Design the left rear flank panel of a charging robot's black skirt. Origin at the robot's centre, x rearward, z from the floor. Its outside is set by level superellipses: at z = 130 from x = -736 to 796 and 372 mm to each side; at 220, -804 to 826 and 412; at 322, -824 to 832 and 422; at 350, -812 to 820 and 410. Exponents are about 5.5 at the nose, 7.5 to 8 at the tail and 2.6 across.

The panel spans z = 135 to 343. It meets the front corner panel at x = -430 and the tail panel at y = -280, with 1 mm gaps. Level ribs at z = 180 to 188 and 292 to 300 support it from inside. Shoes and trolleys knock it, and it gets wet. 50 a year.

This is a panel over 1.2 m long with a gentle double curve, needed 50 times a year. I vacuum form it in flame-retardant black ABS and trim the edges; the form costs a fraction of an injection mould, and the colour goes right through, so scuffs hardly show.

It comes off its form sideways. The flank bulges most at z = 322 and falls inward above and below, so neither edge locks on the form. At the rear it wraps round the corner, but only to the seam at y = -280, where the wall still leans about 27° to the pull. Carried on toward the centre, that draft would run out to nothing.

The wall is 4 mm, and the panel has no holes or bosses. It is bonded to the two ribs, which leave no more than 104 mm of height unsupported between them.

The part in CadQuery (millimetres):

```python
"""Skirt side left."""

import math
import cadquery as cq

COVER_WALL = 4
SEAM_GAP = 1
SKIRT_EDGE, BAND_EDGE = 135, 343  # the dark band between skirt and shell is an open slot, through which the lidars look
SKIRT_SEAM_X, SKIRT_SEAM_Y = -430, 280
SKIRT_CONTOURS = [
    (100, -700, 768, 340, 5.3, 8, 2.7), (130, -736, 796, 372, 5.4, 8, 2.7), (170, -775, 816, 397, 5.5, 8, 2.7), (220, -804, 826, 412, 5.6, 7.8, 2.65),
    (280, -820, 831, 420, 5.7, 7.5, 2.6), (322, -824, 832, 422, 5.7, 7.5, 2.6), (332, -821, 829, 419, 5.7, 7.5, 2.6), (339, -815, 823, 413, 5.7, 7.5, 2.6),
    (350, -812, 820, 410, 5.7, 7.5, 2.6), (395, -811, 819, 409, 5.7, 7.5, 2.6)]


def polar(radius, angle):
    return radius * math.cos(math.radians(angle)), radius * math.sin(math.radians(angle))


def circle_of(diameter, count=12, start=0):
    return [polar(diameter / 2, start + 360 * k / count) for k in range(count)]


def eased(rows, count):
    """Outlines at close steps, on curves that pass through the given ones and never overshoot them."""
    steps = [math.dist(a[:4], b[:4]) ** 0.5 for a, b in zip(rows, rows[1:])]
    rates = [[(v - u) / h for u, v in zip(a, b)] for a, b, h in zip(rows, rows[1:], steps)]
    slopes = [rates[0], *([2 * p * q / (p + q) if p * q > 0 else 0 for p, q in zip(a, b)] for a, b in zip(rates, rates[1:])), rates[-1]]
    out = []
    for i in range(count):
        s, k = i * sum(steps) / (count - 1), 0
        while k < len(steps) - 1 and s > steps[k]:
            s, k = s - steps[k], k + 1
        t, h = s / steps[k], steps[k]
        out.append([(1 + 2 * t) * (1 - t) ** 2 * a + t * (1 - t) ** 2 * h * p + t * t * (3 - 2 * t) * b + t * t * (t - 1) * h * q
                    for a, b, p, q in zip(rows[k], rows[k + 1], slopes[k], slopes[k + 1])])
    return out


def contour(row, count=48):
    """Points round one level outline: a superellipse."""
    z, front, rear, half, nose, tail, flank = row
    points = []
    for c, s in circle_of(2, count, 180 / count):
        low, high = 0.9, 1.5
        for _ in range(40):
            r = (low + high) / 2
            low, high = (r, high) if abs(r * c) ** (tail if c > 0 else nose) + abs(r * s) ** flank < 1 else (low, r)
        points.append(cq.Vector((front + rear + (rear - front) * r * c) / 2, half * r * s, z))
    return points


def skin(grid, wall):
    """The solid through these outlines; with a wall, the room inside it."""
    count = len(grid)
    wires = []
    for i, level in enumerate(grid):
        below, above = grid[max(i - 1, 0)], grid[min(i + 1, count - 1)]
        points = [p - (level[(k + 1) % len(level)] - level[k - 1]).cross(above[k] - below[k]).normalized() * wall for k, p in enumerate(level)]
        if i in (0, count - 1):
            points = [cq.Vector(p.x, p.y, points[0].z) for p in points]
        edge = cq.Edge.makeSpline(points, periodic=True, parameters=list(range(len(points) + 1)))
        wires.append(cq.Wire.assembleEdges([edge]))
    return cq.Workplane(obj=cq.Solid.makeLoft(wires))


def skirt_body(wall=0):
    return skin([contour(row) for row in eased(SKIRT_CONTOURS, 26)], wall)


FAR, HALF_GAP = 1300, SEAM_GAP / 2

x0, y1 = SKIRT_SEAM_X + HALF_GAP, -(SKIRT_SEAM_Y + HALF_GAP)
trim = (
    cq.Workplane("XY")
    .box(FAR - x0, y1 + FAR, BAND_EDGE - SKIRT_EDGE, centered=False)
    .translate((x0, -FAR, SKIRT_EDGE))
)

# The wall of a body, inside the trimming box.
result = skirt_body().intersect(trim).cut(skirt_body(COVER_WALL))
```
